Two of these in a cleaning robot's nose meet the sprung contacts of its dock and bring in 1.2 A at 19 V, so 120,000 a year are needed. Measured back from a flat seat, 8.4 mm across and sunk about 1.1 mm below the nose's surface, each passes a 3.3 mm hole through 3.2 mm of outer band and then a 2.95 mm hole through 2.5 mm of bumper wall, behind which a thin lead is soldered to it. It is rubbed at every docking, sits in damp dust and must not be pushed in or pulled out.

A rivet shape does all of this in one piece. The head, 6 mm across and 1.2 mm high, rests on the seat, takes the dock's push and ends about level with the nose, so the dock's springs reach it.

The shank is 3 mm. It passes freely through the band and is pressed into the 2.95 mm hole of the wall, which holds it against a pull. At 8.5 mm long it stands 2.8 mm out at the back, enough to solder a lead to. That must be done before the contact is pressed in: the wall is ABS, which softens at about 100 °C, and an iron on the tail would heat the brass well past that and loosen its grip. The lead goes on the tail's 2.4 mm end face, with no solder beyond its rim, and is threaded through both holes ahead of the shank.

Brass conducts, solders and heads well. The head takes about 5 mm of 2.9 mm wire, under two diameters, so one blow forms it without buckling. That suits 120,000 a year better than turning, which would cut most of a 6 mm bar away. Nickel plating keeps the face from tarnishing. The rims are bevelled: the tail's finds the hole, and the head's lets the dock's contacts slide on.

The model, in build123d:

```python
"""Charging contact."""

from collections import namedtuple
from build123d import *

CONTACT_D = 3
CONTACT_LENGTH = 8.5
CONTACT_HEAD = (6, 1.2)
Via = namedtuple("Via", "x y")  # a point that an arc passes between its two neighbours
Knee = namedtuple("Knee", "x y")  # a corner that a parabola blends from one neighbour to the other


def outline(*points, r=0):
    """A closed outline of lines and arcs, its corners rounded by r."""
    with BuildSketch() as sketch:
        with BuildLine():
            for k, point in enumerate(points):
                ahead = points[(k + 1) % len(points)]
                if isinstance(point, Via):
                    ThreePointArc(points[k - 1], tuple(point), ahead)
                elif isinstance(point, Knee):
                    Bezier(points[k - 1], tuple(point), ahead)
                elif not isinstance(ahead, (Via, Knee)):
                    Line(point, ahead)
        make_face()
        if r:
            fillet(sketch.vertices(), r)
    return sketch.sketch


def turned(*profile, half_angle=0, mode=Mode.ADD, on=Plane.XY):
    """Revolves (radius, height) points about z: all round, or by half_angle each side of -y."""
    section = Rot(0, 0, -90 - half_angle) * Plane.XZ.location * outline(*profile)
    add(on.location * revolve(section, Axis.Z, 2 * half_angle or 360, mode=Mode.PRIVATE), mode=mode)


def contact_profile():
    r, (head_d, head_h), length = CONTACT_D / 2, CONTACT_HEAD, CONTACT_LENGTH
    return [(0, -length), (r - 0.3, -length), (r, 0.4 - length), (r, 0), (head_d / 2, 0), (head_d / 2, head_h - 0.4), (head_d / 2 - 0.4, head_h), (0, head_h)]


with BuildPart() as contact:
    turned(*contact_profile())

result = contact.part
```
